A crawler's endless rubber track is driven by its inner lugs, and this is the wheel that pulls them. 33 lugs go round once. They are 22 mm wide and 11.5 mm high, with a 4.5 mm nose radius and flanks at 15°; the track's inner face lies 114 mm from the axis, carried by two nylon wheel halves that flank the sprocket 24 mm apart.

In the middle is a 40 mm hub spigot. Torque arrives through four steel sleeves, 12 mm outside, on a 56 mm circle. The inner wheel half brings twelve M5 screws on a 162 mm circle, the first in line with a sleeve, which reach about 12 mm in. Peak torque is 80 N m, or 680 N in the track, and one lug may see it all. Mortar and grit get in. We build 60 a year.

Pockets instead of teeth suit these lugs. I turn a blank from nylon and mill 33 pockets in it, each a copy of the lug with 5.5 mm nose radius, so a lug has 1 mm of room for grit and pitch error. The rim stands at 113 mm, 1 mm under the track, which therefore rests on the wheel halves and not on the narrow tips.

Between two pockets about 9.5 mm of nylon remain near the root. All 680 N at the tip, 7.4 mm out, bends a 24 × 9.5 mm section with about 14 MPa, which even wet PA6 stands. At the sleeves, 80 N m gives 714 N each, 2.5 MPa over 12 × 24 mm.

The sleeves' holes are 12.2 mm. Twelve M5 threads take the wheel half's screws. Six 32 mm holes on a 114 mm circle save weight and leave 5.5 mm to the nearest thread.

The part in CadQuery (millimetres):

```python
"""Sprocket."""

import math
import cadquery as cq

LEAD = 0.5  # lead-in chamfer of the hub bore, at both faces
TEETH = 33
LUG_R = 4.5
LUG_DROP = 7
LUG_FLANK = 15
WHEEL_D = 248
RIM_H = 10
GROOVE_W = 24
TREAD_R = WHEEL_D / 2 - RIM_H
RELIEF_D, RELIEF_PCD, RELIEFS = 32, 114, 6  # lightening holes in the sprocket
HUB_PCD = 56
HUB_HOLE = 12.2
FACE_PCD = 162
FACE_SCREWS = 12
SPROCKET_R, POCKET_R = TREAD_R - 1, LUG_R + 1
HUB_D = 40


def lug(r, root, height):
    """A track lug, or the sprocket's pocket for it: round-nosed, from the band at x = root toward -x."""
    flank = math.radians(LUG_FLANK)
    width = r / math.cos(flank) + (root + LUG_DROP) * math.tan(flank)
    x, y = -LUG_DROP - r * math.sin(flank), r * math.cos(flank)
    return (
        cq.Workplane("XY")
        .moveTo(root, width)
        .lineTo(x, y)
        .threePointArc((-LUG_DROP - r, 0), (x, -y))
        .lineTo(root, -width)
        .close()
        .extrude(height)
    )


pocket = lug(POCKET_R, 0, GROOVE_W).val()
pockets = (
    cq.Workplane("XY")
    .polarArray(TREAD_R, 0, 360, TEETH)
    .eachpoint(lambda loc: pocket.moved(loc))
)

sprocket = (
    cq.Workplane("XY")
    .circle(SPROCKET_R)
    .circle(HUB_D / 2)
    .extrude(GROOVE_W)
    .cut(pockets)
)
sprocket = (
    sprocket.edges("%CIRCLE")
    .filter(lambda e: abs(e.radius() - HUB_D / 2) < 0.01)
    .chamfer(LEAD)
)
sprocket = (
    sprocket.faces(">Z")
    .workplane(origin=(0, 0, 0))
    .polarArray(HUB_PCD / 2, 0, 360, 4)
    .hole(HUB_HOLE)
    .polarArray(RELIEF_PCD / 2, 0, 360, RELIEFS)
    .hole(RELIEF_D)
    .polarArray(FACE_PCD / 2, 0, 360, FACE_SCREWS)
    .hole(5)
)

result = sprocket
```
